The electronics of an outdoor robot lie under a bolted hatch cover. The joint between cover and deck must stay tight in rain and under a hose, and after many openings.

- Deck opening: 220 × 400 mm with 6 mm corners. Cover: flat, 254 × 434 mm with 8 mm corners.
- Twelve M5 screws stand on a rectangle of 237 × 417 mm: three along each short side, five along each long side, corners counted in both. Their threads run right through the deck into the hull, and are sealed with medium threadlocker.
- Round each screw sits a steel ring, 10 mm outside and 2 mm high, which sets the closed gap.
- The cover carries a cable drum of about 8 kg, so the rings, not the seal, must take that load.
- The seal stays on the cover when it is lifted.
- 25 a year.

The closed gap is 2 mm, and few screws press on a long joint. That calls for something soft: closed-cell EPDM foam, which stands weather and soaks up no water.

I take it 3 mm thick. The rings stop it at a third of squeeze, enough to fill the waviness of a welded deck without crushing the foam, so it recovers between openings.

The frame is 17 mm wide and follows the opening inside and the cover outside. The twelve holes are 10 mm, the size of the rings, so these stand directly on the deck and carry the drum. Beside each ring 3.5 mm of foam remain on either side, and the inner strip keeps water round a screw from reaching the opening. The foam can't stop water that creeps down a thread into the hull, so the screws need fresh threadlocker each time the cover is closed.

It is cut in one piece from sheet, without corner joints that could leak, and glued to the cover.

The model, in CadQuery:

```python
"""Service gasket."""

import cadquery as cq

COVER_LAP = 17
GASKET_FREE = 3
GASKET_STOP = 10
HATCHES = {"battery": (3, 272, 218, 3, 3), "service": (385, 220, 400, 3, 5)}  # middle y, opening, screws across, along


def hatch_screws(name):
    _, w, h, nx, ny = HATCHES[name]
    w, h = w + COVER_LAP, h + COVER_LAP
    return [(w * (i / (nx - 1) - 0.5), h * (j / (ny - 1) - 0.5)) for i in range(nx) for j in range(ny) if i in (0, nx - 1) or j in (0, ny - 1)]


name = "service"
t = GASKET_FREE

_, w, h, *_ = HATCHES[name]
opening = cq.Workplane("XY").rect(w, h).extrude(t).edges("|Z").fillet(6)
plate = (
    cq.Workplane("XY")
    .rect(w + 2 * COVER_LAP, h + 2 * COVER_LAP)
    .extrude(t)
    .edges("|Z")
    .fillet(8)
    .cut(opening)
    .faces(">Z")
    .workplane(origin=(0, 0, t))
    .pushPoints(hatch_screws(name))
    .hole(GASKET_STOP)
)

result = plate
```
